- The part encloses the rear half of a round robot vacuum, radius 173.5 mm, from 20 mm height up to the lid. Heights are from the ground; angles run from the robot's right round the back.
- Chassis: floor top at 24.5 mm, screw holes of 3.2 mm at radius 167.6 and 7.9°, 64°, 116° and 172.1°.
- Deck: underside at 74.5 mm; bosses of 6.4 mm hang from it at radius 163.5 and 33°, 58°, 122° and 147°. A hollow in it, 5.4 mm wide and 0.4 mm deep, 162.1 mm behind the centre, leaves room for the scar of a sprue.
- Rear panel: fills 137 mm of width up to 62 mm height.
- Bumper: covers the front half. Its slanted ends reach 10 mm behind the centre, and 13 mm when it is pushed in.
- A laser scanner looks out backward at 69.5 mm height, over 80 mm of width.
- Exhaust air arrives at about 13°, 10 mm inside the wall; it needs 220 mm² of opening.
- Dust leaves at 136.3° through a duct that opens from 41 mm height. Its flange, 35 mm wide, runs from 36 mm height up to the deck and ends at radius 167.3, with a foam seal 4 mm thick. A flap 35 mm square and 1 mm thick covers the hole outside.
- Load: 14 N when the robot backs into furniture. Visible, glossy. 200,000 a year.

One visible shell with four kinds of opening suits moulding in ABS, which takes gloss well. The wall is 2 mm thick and leans 0.8° so that it leaves the tool.

Four columns stand on the chassis and take screws from below, so none shows from above or behind. At the top, four lugs have holes of 7.6 mm round the 6.4 mm bosses. This 0.6 mm of play takes up the scatter of two large mouldings, while the lugs still back the wall against a push.

- Exhaust: eight slots of 19.5 x 1.7 mm, about 260 mm² in all.
- Scanner: a hollow above the panel brings the wall in to 165 mm behind the centre, with a slot of 80 x 6 mm.
- Dust port: the inside has a flat land, since foam seals poorly on a curve; outside, a recess 1 mm deep lets the flap lie flush.

The openings face different ways, so the tool needs slides at the back and sides. At this volume they cost less than separate pieces.

CAD program (CadQuery, mm):

```python
"""Rear wall. x to the robot's right, y forward, z up, from the ground under its centre; the brief's angles are negative here."""

import math
import cadquery as cq

WALL = 2
DRAFT, PIN_DRAFT, SKIN_DRAFT = 0.6, 0.55, 0.8
BODY_R = 173.5
SKIRT_Z = 20  # lower edge of bumper and rear wall
FLOOR_TOP = 24.5
DECK_Z = 74.5
SHOULDER = (161, -9.5), (174, -19)  # the wall's front ends slant along this line
TOWER_R = 163.5
REAR_TOWER_ANGLES = -33, -58, -122, -147
LUG_W, LUG_HOLE = 12, 7.6  # the rear wall's lugs lie loosely round the deck's bosses
PILOT = 2.3
REAR_WALL_TOP = 74
REAR_LEDGE = 0, -162.1
COLUMN_ANGLES, COLUMN_R = (-7.9, -64, -116, -172.1), 167.6  # by these the rear wall is screwed to the chassis
GRILLE_ANGLE, GRILLE_Z, GRILLE_SLOTS, GRILLE_PITCH, GRILLE_SLOT = -12.8, 48, 8, 4.8, (19.5, 1.7)
FLAP_ANGLE, FLAP_Z, FLAP_SIDE, FLAP_T = -136.3, 49.5, 35, 1
REAR_PANEL_HALF, REAR_PANEL_TOP = 68.6, 62
SCOOP_Y, SCOOP_SLOT, SCOOP_SLOT_Z = -165, (80, 6), 69.5  # level with the optics of the sunken lidar
EMPTYING_PORT = (17, 22)
PORT_Z = 41
PORT_FLANGE = (17.5, 36)
PORT_LAND = 170


def polar(r, angle):
    return r * math.cos(math.radians(angle)), r * math.sin(math.radians(angle))


TOWERS = [polar(TOWER_R, a) for a in REAR_TOWER_ANGLES]
COLUMNS = [polar(COLUMN_R, a) for a in COLUMN_ANGLES]
GRILLE_Y, FLAP_Y = polar(BODY_R, GRILLE_ANGLE)[1], polar(BODY_R - 1.4, FLAP_ANGLE)[1]
SLOPE = math.tan(math.radians(SKIN_DRAFT))


def pins(d, places, z0, z1, draft=PIN_DRAFT):
    """Round pins, true at z0, drawn to z1 and narrowing by the draft."""
    height = abs(z1 - z0)
    tip = d / 2 - height * math.tan(math.radians(draft))
    pin = cq.Solid.makeCone(d / 2, tip, height, cq.Vector(0, 0, 0), cq.Vector(0, 0, z1 - z0))
    return cq.Workplane("XY", origin=(0, 0, z0)).pushPoints(places).eachpoint(lambda loc: pin.moved(loc))


def discs(d, places, z0, z1):
    return cq.Workplane("XY", origin=(0, 0, z0)).pushPoints(places).circle(d / 2).extrude(z1 - z0)


def turn(body, angle):
    return body.rotate((0, 0, 0), (0, 0, 1), angle)


def rib(r0, r1, width, z0, z1):
    """A radial rib on the x axis, true at z0 and narrowing towards z1."""
    return (
        cq.Workplane("XY", origin=((r0 + r1) / 2, 0, z0))
        .rect(r1 - r0, width)
        .extrude(z1 - z0, taper=PIN_DRAFT)
    )


def skin_r(z, depth=0):
    """The radius of the drafted side wall at this height, or so far under it."""
    return BODY_R - depth + (47 - z) * SLOPE


def skin(depth=0, z0=0, z1=90):
    return (
        cq.Workplane("XZ")
        .polyline([(0, z0), (skin_r(z0, depth), z0), (skin_r(z1, depth), z1), (0, z1)])
        .close()
        .revolve(360, (0, 0, 0), (0, 1, 0))
    )


def scoop(grow):
    """The hollow over the rear panel through which the sunken lidar looks"""
    y, z = SCOOP_Y + grow, REAR_PANEL_TOP + 2.2 - grow
    return (
        cq.Workplane("YZ")
        .polyline([(-180, z - 0.6), (y - 0.1, z), (y + 0.2, 80), (-180, 80)])
        .close()
        .extrude(80, both=True)
        .edges(cq.selectors.NearestToPointSelector((0, y - 0.1, z)))
        .fillet(2 + grow)
    )


def rear_panel(grow):
    half, top = REAR_PANEL_HALF + grow, REAR_PANEL_TOP + grow
    return (
        cq.Workplane("XZ", origin=(0, -150, 0))
        .polyline([(-half - 0.5, 10), (half + 0.5, 10), (half, top), (-half, top)])
        .close()
        .extrude(30)
        .edges("|Y and >Z")
        .fillet(5 + grow)
    )


def rear_span(back, top):
    (x0, y0), (x1, y1) = SHOULDER
    return (
        cq.Workplane("XY", origin=(0, 0, SKIRT_Z))
        .polyline([
            (x0 + 2.7, y0 - 2 - back),
            (x1 + 1, y1 - 0.7 - back),
            (x1 + 1, -180),
            (-x1 - 1, -180),
            (-x1 - 1, y1 - 0.7 - back),
            (-x0 - 2.7, y0 - 2 - back),
        ])
        .close()
        .extrude(top - SKIRT_Z, taper=SKIN_DRAFT)
    )


def rear_wall_outside():
    return skin(0, SKIRT_Z, REAR_WALL_TOP).intersect(rear_span(0, REAR_WALL_TOP)).cut(scoop(0))


def port_land():
    """The flat inside the rear wall on which the emptying duct seals"""
    half, foot = PORT_FLANGE
    return turn(rib(PORT_LAND, BODY_R - 1.5, 2 * half + 0.4, REAR_WALL_TOP, foot - 0.3), FLAP_ANGLE)


def flap_recess():
    # as seen from the left: it runs along the way of the mould's slide
    seat = (
        cq.Workplane("YZ", origin=(-150, FLAP_Y, FLAP_Z))
        .rect(FLAP_SIDE * abs(polar(1, FLAP_ANGLE)[0]) + 1.6, FLAP_SIDE + 0.8)
        .extrude(50)
        .edges("|X")
        .fillet(2)
    )
    # the recess's rear edge is square to the skin
    square = (
        cq.Workplane("YZ", origin=(160, -FLAP_SIDE / 2, FLAP_Z))
        .rect(2 * FLAP_SIDE + 0.8, FLAP_SIDE + 0.8)
        .extrude(20)
        .edges("|X")
        .fillet(3.4)
    )
    return seat.intersect(turn(square, FLAP_ANGLE)).cut(skin(FLAP_T))


def make_rear_wall():
    x0, top = SHOULDER[0][0], REAR_WALL_TOP
    wall = rear_wall_outside()
    wall = wall.cut(skin(WALL).intersect(rear_span(2.4, top + 1)).cut(scoop(1.8)))
    wall = wall.cut(
        cq.Workplane("XY", origin=(0, -15, SKIRT_Z))
        .rect(2 * (x0 + 3.2), 30)
        .extrude(top + 1 - SKIRT_Z, taper=SKIN_DRAFT)
    )

    lug = (
        cq.Workplane("XY", origin=(0, 0, top - WALL))
        .moveTo(TOWER_R, -LUG_W / 2)
        .lineTo(BODY_R - 1.5, -LUG_W / 2)
        .lineTo(BODY_R - 1.5, LUG_W / 2)
        .lineTo(TOWER_R, LUG_W / 2)
        .threePointArc((TOWER_R - LUG_W / 2, 0), (TOWER_R, -LUG_W / 2))
        .close()
        .extrude(WALL)
    )
    for a in REAR_TOWER_ANGLES:
        wall = wall.union(turn(lug, a))
    wall = wall.union(port_land())

    # the ledge takes the sprue
    wall = wall.union(pins(5, [REAR_LEDGE], top, SCOOP_SLOT_Z + SCOOP_SLOT[1] / 2 + 0.2, DRAFT))
    wall = wall.union(discs(5, [REAR_LEDGE], top, DECK_Z))
    wall = wall.union(discs(LUG_W - 1, TOWERS, top, DECK_Z))
    wall = wall.cut(discs(LUG_HOLE, TOWERS, top - WALL, DECK_Z))

    # ribs that stand on the chassis
    for a in REAR_TOWER_ANGLES:
        wall = wall.union(turn(rib(168.7, BODY_R - 1.2, 1.8, top - 1, FLOOR_TOP), a))

    wall = wall.union(pins(7.4, COLUMNS, top, FLOOR_TOP))
    for a in COLUMN_ANGLES:
        wall = wall.union(turn(rib(COLUMN_R, BODY_R - 1.1, 3.2, top, FLOOR_TOP), a))
    wall = wall.cut(pins(4.4, COLUMNS, top, FLOOR_TOP + 11))
    wall = wall.cut(pins(PILOT, COLUMNS, FLOOR_TOP, FLOOR_TOP + 9))

    wall = wall.cut(rear_panel(0.2))
    wall = wall.cut(
        cq.Workplane("XZ", origin=(0, -162, SCOOP_SLOT_Z))
        .rect(*SCOOP_SLOT)
        .extrude(4)
        .edges("|Y")
        .fillet(2.9)
    )
    wall = wall.cut(
        cq.Workplane("YZ", origin=(160, GRILLE_Y, GRILLE_Z))
        .rarray(1, GRILLE_PITCH, 1, GRILLE_SLOTS)
        .rect(*GRILLE_SLOT)
        .extrude(15)
        .edges("|X")
        .fillet(0.8)
    )
    wall = wall.cut(flap_recess())

    # the emptying port
    wall = wall.cut(
        cq.Workplane("YZ", origin=(-150, FLAP_Y + 0.6, PORT_Z + EMPTYING_PORT[1] / 2))
        .rect(*EMPTYING_PORT)
        .extrude(50)
        .edges("|X")
        .fillet(2)
    )
    return wall


result = make_rear_wall()
```
